Inside a robot joint, this piece takes heat from the drive board's power stage and carries brake, encoder reader and a bearing. Datum: the joint's axis; 0° points to the wire port, and angles count anticlockwise, seen from the board's side.
- Room: a round bore of 53.8 mm radius.
- Four M3 posts at 45°, 135°, 225° and 315° on a 49 mm radius clamp it.
- Bearing on the axis: 23 mm outside, with a flange on the board's side, 24.5 mm across and 0.8 mm thick.
- Brake at (0, -25): a guide with a 7.96 mm spigot, 3 mm long, from the motor's side, and a solenoid flat on the board's side. Two M2 screws at (±6, -25) join them.
- Encoder reader on the motor's side: M2 screws at (24.1, -7.8) and (20.5, -14.9).
- Heat comes through a soft pad, 23 x 19 mm, centred at (-22, -6), from a 12 A motor drive.
- Wires pass at the edge: a 14 mm wide way at 0°, three motor leads at 201°, thin encoder leads at 333°.
- 9,000 a year.

Heat has to spread from one small pad, and everything else mounts on a flat face. A flat aluminium plate does both, and at 9,000 a year a stamping die pays. 5052-H32 sheet blanks cleanly and conducts well. The die cuts the outline and the post holes. The bearing's and the guide's holes need a closer size than a punch leaves, so they are bored and reamed afterwards. The M2 holes are drilled too: they are smaller than the sheet is thick, and only 0.9 mm of metal stands between the guide's hole and the screw holes beside it.

The sheet is 3.04 mm thick. That gives the reader's M2 screws some thread, but it leaves a 3 mm spigot on the guide only 0.04 mm short of the solenoid on the other face. Sheet varies by about 0.1 mm, so in a thin one such a spigot meets the solenoid and the screws no longer clamp the plate. The guide's designer is therefore asked to shorten the spigot to 2.8 mm, which stays 0.14 mm short of the solenoid even in a thin sheet.

The disc has a radius of 53.3 mm, half a millimetre clear of the bore. Three notches let the wires pass at the edge, so the middle stays whole: 16 mm wide at the port, 8 mm for the motor leads and 7 mm for the encoder's. Their corners are rounded to 1.6 mm, which spares the die, and the blank is tumbled to take off the burr, which spares the wires.

The centre hole is 22.99 mm, a light press on the bearing, whose flange stops it on the face. That flange reaches 12.25 mm from the axis, and a pad 23 mm long comes in to 10.5 mm, so it rides up on the flange by 1.75 mm. The pad's designer is therefore asked to take 2 mm off its inner edge. That makes it 21 x 19 mm, centred at (-23, -6), and leaves 0.25 mm to the flange, for 9% less area. The guide's hole is 8 mm, so the spigot places the brake and the two M2 screws only clamp.

CAD program (CadQuery, mm):

```python
"""Large cooling plate."""

import math
import cadquery as cq

axle_bearing = "F6703"
room_r = 53.5  # inside of the barrel behind the motor
window_w = 14
post_r = 49
post_angles = (45, 135, 225, 315)
star_r = 25  # tips of the star wheel, and the brake pin's axis
notch_r = 45  # floor of the wire notches in plates and board
BEARING_FIT = 0.01  # k5 on shafts, M6 in seats
COOLER_T = 3.04
POST_HOLE = 3.2
GUIDE_D = 8
SOLENOID_SCREWS = 6
READER_ANGLE = 333
PHASE_ANGLE = 201
NOTCH_W = 7
CLEARANCE = {2: 2.2}
BEARINGS = {"F6703": (17, 23, 4)}


def polar(r, angle):
    return r * math.cos(math.radians(angle)), r * math.sin(math.radians(angle))


disc_r = star_r - GUIDE_D / 2 - 0.5
reader_r = disc_r + 2
pin_at = (0, -star_r)
posts = [polar(post_r, a) for a in post_angles]
solenoid_spots = [(side * SOLENOID_SCREWS, -star_r) for side in (1, -1)]
reader_spots = [(reader_r + 2.5, side * 4) for side in (1, -1)]  # before the turn to READER_ANGLE


def notched_disc(r, notches):
    """A disc with the port's wire notch and others of (angle, floor, width)."""
    disc = cq.Workplane("XY").circle(r).extrude(COOLER_T)
    for angle, floor, width in [(0, notch_r - 1, window_w + 2), *notches]:
        notch = (
            cq.Workplane("XY")
            .box(r, width, COOLER_T, centered=(False, True, False))
            .translate((floor, 0, 0))
            .rotate((0, 0, 0), (0, 0, 1), angle)
        )
        disc = disc.cut(notch)
    return disc.edges("|Z").fillet(1.6)


lead_notches = [(PHASE_ANGLE, notch_r, NOTCH_W + 1), (READER_ANGLE, notch_r, NOTCH_W)]

reader_holes = (
    cq.Workplane("XY")
    .pushPoints(reader_spots)
    .circle(2 / 2)
    .extrude(COOLER_T)
    .rotate((0, 0, 0), (0, 0, 1), READER_ANGLE)
)

plate = (
    notched_disc(room_r - 0.2, lead_notches)
    .faces(">Z")
    .workplane(origin=(0, 0, COOLER_T))
    .hole(BEARINGS[axle_bearing][1] - BEARING_FIT)
    .pushPoints(posts)
    .hole(POST_HOLE)
    .pushPoints([pin_at])
    .hole(GUIDE_D)
    .pushPoints(solenoid_spots)
    .hole(CLEARANCE[2])
    .cut(reader_holes)
)

result = plate
```
